Inside a 125 A tap-off box, the neutral and earth cores of the outgoing cable each need a connection block. One design must suit both places, so we need 8,000 a year.

Each block joins two conductors in line, one from either end. The largest are 35 mm² flexible, and the neutral carries 125 A continuously. The installer tightens them from the lid side.

Take the centre of the block's seat as datum. The neutral block stands in an insulating pocket 39.6 mm long and 16.4 mm wide, held by a central 4.8 mm screw. The pocket's end walls are slotted 11.5 mm wide from 2 mm above the seat upward. The earth block stands on bare steel over a central M5 stud, which projects 28.8 mm and must still take a washer and nut 5.9 mm high. Two low pegs beside it, 8.3 mm off the centre line and 16.5 mm either way along it, should stop it turning.

A plain block with drilled holes does everything asked, so it is sawn from rectangular brass bar, 38 x 16 x 22 mm, then bored, tapped and tin plated. C360 cuts freely, and no dedicated tool is needed.

A 10 mm bore runs the full length, 8.5 mm above the seat, for a conductor from each end. Its lowest point is at 3.5 mm, above the sill of the pocket's slots. An M8 screw presses on each conductor, 11.5 mm either side of the centre. The height leaves 8.5 mm of thread above the bore, a little over one diameter.

A 5.5 mm hole through the centre suits both the screw and the stud. At 22 mm high the block leaves room for washer and nut. Even across this hole and the bore about 205 mm² of brass remains, or 0.6 A/mm² at 125 A.

The long flat side lies 0.3 mm from the two pegs, so the block cannot turn as the screws are tightened.

CAD program (CadQuery, mm):

```python
"""Terminal."""

import cadquery as cq

M5_HOLE = 5.5
TERMINAL, BORE_D, CLAMP_X, BORE_Z = (38, 16, 22), 10, 11.5, 8.5  # for 35 mm2 flexible or 50 stranded

bore = (
    cq.Workplane("YZ", origin=(0, 0, BORE_Z))
    .circle(BORE_D / 2)
    .extrude(TERMINAL[0], both=True)
)

terminal = (
    cq.Workplane("XY")
    .box(*TERMINAL, centered=(True, True, False))
    .faces(">Z")
    .workplane(origin=(0, 0, 0))
    .hole(M5_HOLE)
    .cut(bore)
    .faces(">Z")
    .workplane(origin=(0, 0, 0))
    .pushPoints([(-CLAMP_X, 0), (CLAMP_X, 0)])
    .hole(8, TERMINAL[2] - BORE_Z)
)

result = terminal
```
